Where the cable joins a 42 mm stepper motor, a cover protects the soldered joints and takes any tug on the cable. Positions are from the motor's back, at the middle of its left side: x forward, y across, z outward from the stator stack's flat side.

- Rear cap: under x = 0 to 10. Its side leans in by 1.5° toward the back. M2.5 threads at x = 5, y = ±8.5.
- Stator stack: flat side from x = 10 on, up to about 100 °C.
- Board tongue: 8 mm wide, from x = 5.2 to 6, standing 5 mm out. It must not bend forward.
- Cable: 5.8 mm, leaving forward, centre at z = 3.3. It is soldered before the cover goes on.
- Block moulded on the cable: 16 mm wide from x = 10 to 11.9, then 7.8 wide to x = 13.4, up to 6.5 high. Above z = 3.9 the wide part slopes in at 45° on both sides, to 10.8 wide at the top.
- Tug: 50 N forward.
- Room: 12 mm outward.
- 3,000 a year.

The cable is already soldered when the cover is fitted, so the cover is a cap open toward the motor, with a cable notch open on the same side. It goes straight on from outside. That form, with ribs inside, is moulded in PA6-GF30, which stays stiff on the warm stack. Its walls are mostly 1.5 mm, with 1° of draft. Round the screw wells they are thinner, down to 0.8 mm at the cover's sides.

A tug pulls the cable's block against the front wall. The block is 16 mm wide and the opening in that wall only 8, so up to 4 mm on each side bears. A short nose, 11 mm wide, houses the block's narrow end.

Two ribs, 1.3 mm thick and 5.8 apart, stand 0.2 mm in front of the board's tongue. They overlap it by 1.1 mm a side and keep it from bending forward.

The cover is 15 mm long with its nose, 24 wide and 8 high. Its underside follows the cap's lean. The two screw heads sit in wells, on a floor 1.7 mm thick.

CAD program (build123d, mm):

```python
"""Cable cover."""

from math import cos, radians, sin, tan
from build123d import *

MOULD_DRAFT = 1
M25, M3, M4 = 2.5, 3, 4
CLEAR = {M25: 2.8, M3: 3.4, M4: 4.5}
SINK = {M25: 5.2, M3: 6, M4: 7.5}
REAR_L = 10
OUTER_DRAFT = 1.5  # the caps' sides lean so that they leave the die
INNER_DRAFT = 3
POST_H = 4
COVER_L, COVER_W, COVER_H = 13.5, 24, 8
COVER_SHOULDER, COVER_FOOT_W, COVER_TOP_W, COVER_BEVEL = 4, 20, 12, 2
NOSE_L, NOSE_W = 1.5, 11
COVER_HOLE_X, COVER_HOLES = 5, 17
COVER_FLOOR = 1.6
COVER_WALL, COVER_R, CHANNEL_W, SIDE_ROOM_X = 1.5, 0.6, 9.2, 8.8
LEDGE_T, LEDGE_GAP, LEDGE_PLAY = 1.3, 5.8, 0.2  # two ribs back the board's tongue
CABLE_LIFT = 0.4  # keeps the jacket off the warm stack
CABLE_D = 5.8
CABLE_H = CABLE_LIFT + CABLE_D / 2


def polar(radius, angle):
    return radius * cos(radians(angle)), radius * sin(radians(angle))


def both_sides(half):
    """A closed outline from its half on one side of the first axis."""
    return [*half, *[(u, -v) for u, v in reversed(half) if v]]


def cover_section(inset=0):
    slant = inset * tan(radians(45 / 2))
    half = [(COVER_W, -COVER_WALL), (COVER_W, COVER_SHOULDER - inset), (COVER_FOOT_W / 2 - slant, COVER_SHOULDER - inset),
            (COVER_TOP_W / 2 - slant, COVER_H - inset)]
    with BuildSketch(Plane.YZ) as section:
        Polygon(*half, *[(-y, z) for y, z in reversed(half)], align=None)
    return section.sketch


def cover_skin():
    sag = REAR_L * tan(radians(OUTER_DRAFT))  # the underside follows the rear cap's draft
    front = COVER_L + NOSE_L
    with BuildPart() as skin:
        with BuildSketch(Plane.XY.offset(-2 * sag)):
            Polygon(*both_sides([(front, NOSE_W / 2), (COVER_L, NOSE_W / 2), (COVER_L, COVER_W / 2), (COVER_BEVEL, COVER_W / 2),
                                 (0, COVER_TOP_W / 2)]), align=None)
        extrude(amount=COVER_H + COVER_WALL, taper=MOULD_DRAFT)
        extrude(cover_section(), front, mode=Mode.INTERSECT)
        with BuildSketch(Plane.XZ):
            Polygon((0, -sag), (REAR_L, 0), (front, 0), (front, COVER_H), (COVER_BEVEL, COVER_H), (0, COVER_SHOULDER), align=None)
        extrude(amount=COVER_W, both=True, mode=Mode.INTERSECT)
    return skin.part


def cover_room():
    """Room for the board's tongue and the strain relief, and the cable's notch."""
    ledge = REAR_L - POST_H + LEDGE_PLAY
    front, side, nose = COVER_L - COVER_WALL, COVER_W / 2 - COVER_WALL, NOSE_W / 2 - COVER_WALL
    with BuildPart() as room:
        with BuildSketch(Plane.XY.offset(-COVER_WALL / 2)) as plan:
            Polygon(*both_sides([(front + NOSE_L, nose), (front, nose), (front, side), (SIDE_ROOM_X, side), (SIDE_ROOM_X, CHANNEL_W / 2),
                                 (ledge + LEDGE_T, CHANNEL_W / 2), (ledge + LEDGE_T, LEDGE_GAP / 2), (ledge, LEDGE_GAP / 2),
                                 (ledge, CHANNEL_W / 2), (COVER_WALL, CHANNEL_W / 2)]), align=None)
            fillet(plan.vertices(), COVER_R)
        extrude(amount=COVER_H, dir=(0, 0, 1))
        draft(room.faces().filter_by(Plane.XY, reverse=True), Plane.XY, MOULD_DRAFT)
        extrude(cover_section(COVER_WALL), COVER_L + NOSE_L, mode=Mode.INTERSECT)
        with BuildSketch(Plane.XZ):
            with Locations((COVER_WALL, COVER_SHOULDER)):
                Polygon((0, 0), (COVER_BEVEL, COVER_H - COVER_SHOULDER), (0, COVER_H - COVER_SHOULDER), align=None)
        extrude(amount=COVER_W, both=True, mode=Mode.SUBTRACT)
        with BuildSketch(Plane.YZ.offset(front)):
            with Locations((0, CABLE_H)):
                Circle(CABLE_D / 2)
                y, z = polar(CABLE_D / 2, INNER_DRAFT)
                flare = CABLE_D * tan(radians(INNER_DRAFT))
                Polygon((y, z), (-y, z), (-y - flare, z - CABLE_D), (y + flare, z - CABLE_D), align=None)
        extrude(amount=2 * COVER_WALL + NOSE_L)
    return room.part


with BuildPart() as cover:
    add(cover_skin())
    add(cover_room(), mode=Mode.SUBTRACT)
    wells = [(COVER_HOLE_X, side * COVER_HOLES / 2) for side in (-1, 1)]
    with BuildSketch(Plane.XY.offset(COVER_FLOOR)):
        with Locations(*wells):
            Circle(SINK[M25] / 2)
    extrude(amount=COVER_H, taper=-MOULD_DRAFT, mode=Mode.SUBTRACT)
    with Locations(*wells):
        Hole(CLEAR[M25] / 2)

result = cover.part
```
